The crank knob of a fishing reel has a soft grip moulded round a hard core. The core runs on a steel spindle.

Heights count from the crank's face.
- Spindle: 7 mm in diameter, with an 8.5 mm collar up to 2 mm. It ends at 34.65 mm, where a 9 mm washer and a screw with an 8 mm head, 3.1 mm high, retain the core. The screw is driven from above.
- Grip: an oval body 65 mm long and 29.4 mm across, centred at 43.8 mm, on a neck 10.8 mm across at its foot.
- A cap closes the top, with an oval plug 41.9 × 18.9 mm that reaches down from 51.5 to 49 mm.
- The hand pushes with up to 330 N at the grip's centre.
- Wet hands, salt, sun.
- 40,000 a year.

The grip is soft, so the core must give the knob its shape and its bearing. I mould it in PA6-GF30, which the grip can then be moulded over.

It is a stem with an oval cup on top. The stem tapers from 10 to 9 mm for draft and has a 7.2 mm bore, so it turns freely on the spindle. It runs from 2.15 to 34.5 mm between collar and washer, with 0.3 mm of end play in all. The hand pushes beyond the end of that bearing, which raises the pressure at the top to about 8 MPa: 330 / (7 × 32.35) × 5.7.

The cup carries the grip far out along the oval, and its hollow gives room for the screw and the driver. Its floor is 1.8 mm thick. The wall is 1.6 mm at the rim across the oval and thicker toward its ends. The mouth, 42.4 × 19.2 mm, takes the cap's plug with a little play for glue.

CAD program (CadQuery, mm):

```python
"""Knob core."""

from math import radians, tan
import cadquery as cq

KNOB_L = 65
KNOB_D = 29.4
KNOB_MID = 43.8
KNOB_FLOOR = 34.5
KNOB_RIM = 51.5
KNOB_MOUTH = 9.6
SPINDLE_D = 7


def outline(*points):
    """A closed outline; a third number rounds that corner."""
    corners = [p[:2] for p in points]
    sketch = cq.Sketch().polygon(corners + corners[:1])
    for x, y, radius in (p for p in points if len(p) == 3):
        sketch = sketch.vertices(cq.selectors.NearestToPointSelector((x, y, 0))).fillet(radius).reset()
    return sketch


def post(diameter, z0, z1, draft=0.0):
    """A round post or hole that narrows from z0 to z1."""
    end_radius = diameter / 2 - abs(z1 - z0) * tan(radians(draft))
    return (
        cq.Workplane("XZ")
        .polyline([(0, z0), (diameter / 2, z0), (end_radius, z1), (0, z1)])
        .close()
        .revolve(360, (0, 0, 0), (0, 1, 0))
    )


def knob_oval(section):
    """A round body from a (radius, z) section, drawn out along X to the knob's oval."""
    body = cq.Workplane("YZ").placeSketch(section).revolve(360, (0, 0, 0), (0, 1, 0))
    stretch = cq.Matrix([[KNOB_L / KNOB_D, 0, 0, 0], [0, 1, 0, 0], [0, 0, 1, 0]])
    return cq.Workplane(obj=body.val().transformGeometry(stretch))


KNOB_CUP = [(0, KNOB_FLOOR - 1.8), (7.2, KNOB_FLOOR - 1.8), (10.9, KNOB_MID - 1, 6), (11.2, KNOB_RIM)]


def knob_stem():
    return post(10, KNOB_FLOOR - 1, 2.15, 0.9)


result = (
    knob_oval(
        outline(
            *KNOB_CUP,
            (KNOB_MOUTH, KNOB_RIM),
            (KNOB_MOUTH - 0.3, KNOB_MID - 0.7, 4.4),
            (6.2, KNOB_FLOOR),
            (0, KNOB_FLOOR),
        )
    )
    .union(knob_stem())
    .cut(post(SPINDLE_D + 0.2, 0, KNOB_MID))
)
```
